Two linear guide rails carry the carriage of a take-out robot along a welded box beam. Each rail needs a straight, true bed on the beam.

- Rail: 20 mm wide, 2,280 mm long, with 38 M5 screws at 60 mm pitch, the first 30 mm from the end. The screws reach 7 mm below the rail.
- Rail centre lines: 52 mm either side of the beam's centre.
- The beam is a 150 mm square steel tube with 5 mm walls; its top is flat to 65 mm from the centre.
- The guide blocks' undersides pass 4.6 mm above the rail's base and are 44 mm wide.
- The overhanging arms lift the rear rail with about 5 kN, spread over two blocks.
- Both rails must be parallel without being aligned by hand at each screw.
- 600 beds a year.

A rail bolted straight to the tube would follow every hollow left by rolling and welding, and the 5 mm wall is thinner than the screws' 7 mm reach. So each rail gets a bar of S235, stitch-welded to the tube and milled afterwards, both bars in one set-up. That takes the welding distortion out and makes the two beds parallel.

The bar is 25 mm wide, which ends at 64.5 mm from the beam's centre and stays on the flat. Milling leaves 8 mm under the rail, enough for the M5 threads, and a shoulder 2 mm high and 2.5 mm wide along one edge. The rail is pushed against this shoulder while its screws are tightened, so nobody has to align it with a gauge. At 2 mm the shoulder stays 2.6 mm under the passing guide blocks.

CAD program (CadQuery, mm):

```python
"""Rail seat. Both seats and their datum shoulders are milled in one set-up on the welded beam.

The origin is the middle of the rail's base, 52 mm from the beam's centre; +Y points away from that centre, so both shoulders lie outside.
"""

import cadquery as cq

SHOULDER_H = 2
RAIL_W, RAIL_PITCH = 20, 60
SEAT_W = 25
SEAT_T = 8
TRAVERSE_RAIL_L = 2280


def rail_holes(length):
    return (length - 20) // RAIL_PITCH + 1


bar = (
    cq.Workplane("YZ")
    .polyline(
        [
            (-SEAT_W / 2, -SEAT_T),
            (SEAT_W / 2, -SEAT_T),
            (SEAT_W / 2, SHOULDER_H),
            (RAIL_W / 2, SHOULDER_H),
            (RAIL_W / 2, 0),
            (-SEAT_W / 2, 0),
        ]
    )
    .close()
    .extrude(TRAVERSE_RAIL_L / 2, both=True)
    .copyWorkplane(cq.Workplane("XY"))
    .rarray(RAIL_PITCH, 1, rail_holes(TRAVERSE_RAIL_L), 1)
    .hole(5, SEAT_T)
)

result = bar
```
